Each ear of a toy robot's head is a stack of three identical pieces, side by side and 7.5 mm thick in all, so 60,000 are needed a year. The head's side is a flat skin 1.5 mm thick, with an opening 7.65 mm long and 7.8 mm high that takes all three pieces together. Measured from the skin's outer face at the opening's mid-height, one 2.2 mm flat-ended tapping screw, 7 mm long under its head, runs through the stack 3.6 mm out and must not stick out at the far side. A child may pick the 163 g robot up by one ear, 1.6 N.

Stacking lets a thick ear come from the thin sheet that the rest of the robot uses: three layers of 2.5 mm plywood, laser cut. All three are the same, so nobody can mix them up.

Each has a tab 8 mm high, which presses into the 7.8 mm opening by 0.2 mm. It reaches 2.5 mm in, through the 1.5 mm skin and 1 mm beyond, and its corners are rounded to 0.6 mm to start easily. That grip has to hold only 1.6 N between three tabs. Lengthwise, the opening is too short for thick ply: the sheet's thickness varies by 6%, and three layers of 2.65 mm make 7.95 mm, 0.3 mm more than the opening's 7.65 mm. The designer of the head's skin is therefore asked to lengthen the opening to 7.95 mm, at the same height. Three layers of just 2.5 mm then have 0.45 mm to spare lengthwise, which does no harm, since the tabs grip by their height.

Outside, the layer stands 7.2 mm off the head and is 16.3 mm high, taller than the opening, so its shoulders stop it against the skin. The outer corners are rounded to 3.5 mm. A 1.76 mm pilot hole in the middle of that width takes the screw's thread in every layer, and the 7 mm screw ends 0.5 mm inside the stack.

The part in CadQuery (millimetres):

```python
"""Ear layer."""

import cadquery as cq

T = 2.5  # laser ply
TAB_R = 0.6  # lead-in on the tab's corners
PILOT = 1.76  # for a 2.2 tapping screw
EAR_W = 7.2
EAR_H = 16.3
EAR_R = 3.5
EAR_TAB = 8

tab = (
    cq.Workplane("XY")
    .box(2 * T, EAR_TAB, T, centered=(True, True, False))
    .edges("|Z")
    .fillet(TAB_R)
)

ear = (
    cq.Workplane("XY")
    .box(EAR_W, EAR_H, T, centered=(False, True, False))
    .edges("|Z and >X")
    .fillet(EAR_R)
    .union(tab)
    .faces(">Z")
    .workplane(origin=(EAR_W / 2, 0, 0))
    .hole(PILOT)
)

result = ear
```
